- Serves as the pivot for a swinging link on the side of an aluminium block.
- Datum: the block's side face; positive outward.
- Block: a 12 mm seat, 4 mm deep, with an M6 thread below it on the same axis.
- Link: bronze, 10 mm thick, 12 mm bore with a 0.5 mm chamfer. It must swing freely after the screw is tight, and must not come off.
- A steel sheet comes as near as 9.6 mm to the axis.
- Load: 1.8 kN across the axis, from the link.
- Slow swings of about 40 degrees, in sewage and grit.
- Eight per robot, 160 a year.

If the M6 screw were the pivot, its thread would carry the side load and tightening it would jam the link. A sleeve solves both: the screw clamps the sleeve, and the link turns on it.

The body is 11.9 mm across and goes 4 mm into the seat, which takes the side load off the thread. It stands 10.6 mm out of the face, so the 10 mm link keeps 0.6 mm of play. A 16 mm head, 2 mm thick, holds the link on and still clears the sheet by 1.6 mm. The bore is 6.4 mm.

The load acts 5.3 mm from the face: 1,800 × 5.3 = 9.5 N m on a section modulus of 152 mm³ makes 63 MPa. 304 bears that, and it doesn't rust under the bronze. Turned from bar and parted off, it needs only its head faced afterwards.

The model, in FreeCAD:

```python
"""Hinge sleeve."""

import FreeCAD as App
import Part
from FreeCAD import Vector

LEAD_IN = 0.5
PILOT_PLAY = 0.1
PLAY = 0.3  # end play of what turns between two faces
HINGE_D = 12
HINGE_SEAT = 4
STRUT_T = 10
HINGE_TOP = STRUT_T + 2 * PLAY + 2

pilot_r = (HINGE_D - PILOT_PLAY) / 2
shoulder = HINGE_TOP - 2
base = Vector(0, 0, -HINGE_SEAT)

sleeve = Part.makeCylinder(pilot_r, shoulder + HINGE_SEAT, base)
sleeve = sleeve.fuse(Part.makeCylinder(8, 2, Vector(0, 0, shoulder)))
sleeve = sleeve.cut(Part.makeCylinder(3.2, HINGE_TOP + HINGE_SEAT, base)).removeSplitter()

# Every rim is chamfered, but for the inner corner under the collar
rims = [
    e for e in sleeve.Edges
    if isinstance(e.Curve, Part.Circle)
    and not (abs(e.Curve.Radius - pilot_r) < 0.01 and abs(e.Curve.Center.z - shoulder) < 0.01)
]
sleeve = sleeve.makeChamfer(LEAD_IN, rims)

result = sleeve
Part.show(result)
```
